Hair is the enemy here. A floor robot's side brush turns at 160 rpm on a 6 mm plastic post, which runs in a plain bearing of 6.2 mm bore. Hair that creeps up the post would jam that bearing. Design the seal; we need 120,000 a year.

Take the top of the brush's hub as z = 0. It is a turning ring face 9.4 mm across. The bearing's fixed boss, also 9.4 mm across, ends at z = 1.0. Both sit in a round well about 20 mm wide, open to the floor.

The drive gives only 0.022 N m, so drag must be small. The brush comes off with one screw, and the seal should then be replaceable without tools.

The gap is 1 mm between a fixed and a turning face, with little torque to spare. A rubber lip would drag and need a finer surface. Felt fills the gap softly, rubs lightly and catches fibres before they reach the bearing.

The washer is 1 mm thick, so it fills the gap without being squeezed. Its 6 mm hole fits the post closely, because that is the path hair takes. Outside it measures 13 mm and stands 1.8 mm past both ring faces, so a hair can't slip straight between them. About 3.4 mm remains to the well's wall, so it can't rub there.

It is cut from sheet on a steel-rule die. Nothing fastens it: the brush traps it, and it slides off the post once the brush is removed.

The model, in build123d:

```python
"""Felt washer."""

from build123d import *

DRAFT = 0.6


def discs(d, places=((0, 0),)):
    with BuildSketch() as sketch, Locations(*places):
        Circle(d / 2)
    return sketch.sketch


def prism(sketch, z0, z1, draft=DRAFT, on=Plane.XY):
    """The sketch at z0, extruded to z1; it narrows on the way by the draft."""
    solids = extrude(sketch.faces(), amount=abs(z1 - z0), dir=(0, 0, 1), taper=draft, mode=Mode.PRIVATE).solids()
    return [(s if z1 > z0 else s.mirror(Plane.XY)).moved(on.location * Pos(0, 0, z0)) for s in solids]


def pad(sketch, z0, z1, draft=DRAFT, on=Plane.XY):
    add(prism(sketch, z0, z1, draft, on))


with BuildPart() as washer:  # keeps hair out of the bearing
    pad(discs(13) - discs(6), 0, 1, 0)

result = washer.part
```
